Each level axis of a gantry robot has three inductive switches: two end limits and a reference. They sit side by side and each reads its own steel flag. We need the part that carries all three.

- It mounts on the edge of a 20 mm plate, on two M6 threads 24 mm apart.
- Switch axes lie 100, 128 and 156 mm from the line through those threads, square to the mounting face.
- Switches: M12 × 1 body, 22 g each, with lock nuts 18 mm across flats.
- The gap to the flags is 2 mm and must be adjustable for each switch.
- A careless knock of 50 N at the outermost switch must not close the gap.
- Oil mist and chips.
- Two on each robot, so 60 a year.

All three switches point the same way from one edge, so a straight flat bar does the job without a bend. It is S235, 45 × 8 mm, sawn to 184 mm and zinc plated against the oil mist.

The switches screw directly into M12 × 1 threads in the bar. Turning a switch sets its 2 mm gap, and its lock nut holds it. At 28 mm spacing the nuts, about 21 mm over their corners, clear each other. Two 6.6 mm holes take the mounting screws.

The 8 mm thickness is there for stiffness. A 50 N knock at 156 mm bends the bar 50 × 156³ / (3 × 210,000 × 1920) = 0.16 mm, a small part of the gap. It also gives eight turns of the fine thread.

The model, in build123d:

```python
"""Switch holder."""

from build123d import *

CLEARANCE = {5: 5.5, 6: 6.6, 8: 9, 10: 11, 12: 13.5, 16: 17.5}
SWITCH_LANES = (-28, 0, 28)
SWITCH_REACH = 128
HOLDER_T = 8
HOLDER_SCREWS = [(0, -12), (0, 12)]
ALONG = (Align.MIN, Align.CENTER, Align.MIN)


def drilled(face, points, d, depth=None):
    with Locations(face), Locations(*points):
        Hole(d / 2, depth)


with BuildPart() as part:
    with Locations((-12, 0)):
        Box(SWITCH_REACH + SWITCH_LANES[-1] + 28, 45, HOLDER_T, align=ALONG)
    drilled(Pos(Z=HOLDER_T), HOLDER_SCREWS, CLEARANCE[6])
    drilled(Pos(Z=HOLDER_T), [(SWITCH_REACH + lane, 0) for lane in SWITCH_LANES], 12)  # M12 x 1

result = part.part
```
